- Holds the support bearing opposite a servo, in the sheet-metal fork of a drone's spray head.
- Datum: inner face of the fork's cheek, on the axis; distances run outward.
- Cheek: 2 mm thick, with a 20 mm hole on the axis and M3 nuts pressed in at 15 mm either side.
- Bearing: type 625, 5 x 16 x 5 mm, from 1 to 6 mm out. It goes in from outside and mustn't move inward.
- An 8 mm spacer turns against its inner ring from within.
- The load is about 110 N across the axis, if the swing servo stalls.
- Spray and washing; the bearing must stay aligned with the servo.
- 60 a year.

The cheek is too thin to hold a 5 mm bearing, so a flanged ring carries it. Everything that matters is concentric, and turning cuts pilot and seat true to each other. The material is 6061, anodised with a mask.

A 19.9 mm pilot, 2 mm long, centres the boss in the cheek's 20 mm hole, so alignment doesn't rest on the screws. The flange is 36 mm across and 4 mm thick, with 3.4 mm holes at 15 mm either side for two M3 screws.

The seat is 15.99 mm across for a light press on the 16 mm bearing, and 5 mm deep from the outside. A 1 mm shoulder with a 13 mm bore stops the outer ring and leaves the inner ring and its spacer free to turn.

The model, in FreeCAD:

```python
"""Bearing boss."""

import FreeCAD as App
import Part
from FreeCAD import Vector

CLEAR = {3: 3.4, 4: 4.5, 5: 5.5, 6: 6.6}
FORK_T = 2
FORK_HOLE = 20
BOSS_D, BOSS_H, BOSS_SCREWS = 36, 6, [(15, 0), (-15, 0)]


def half_section(*points):
    """The face that a round piece is revolved from; points are (radius, height)."""
    corners = [Vector(r, 0, z) for r, z in points]
    return Part.Face(Part.makePolygon(corners + corners[:1]))


BOSS_OUTSIDE = [(FORK_HOLE / 2 - 0.45, 0), (FORK_HOLE / 2 - 0.05, 0.4), (FORK_HOLE / 2 - 0.05, FORK_T), (BOSS_D / 2, FORK_T), (BOSS_D / 2, BOSS_H - 0.5), (BOSS_D / 2 - 0.5, BOSS_H)]
BOSS_INSIDE = [(8.3, BOSS_H), (7.995, BOSS_H - 0.3), (7.995, BOSS_H - 5), (6.5, BOSS_H - 5), (6.5, 0)]  # seat of a 625 bearing

boss = half_section(*BOSS_OUTSIDE, *BOSS_INSIDE).revolve(Vector(0, 0, 0), Vector(0, 0, 1), 360)
holes = [Part.makeCylinder(CLEAR[3] / 2, BOSS_H + 2, Vector(x, y, -1)) for x, y in BOSS_SCREWS]

result = boss.cut(holes)
Part.show(result)
```
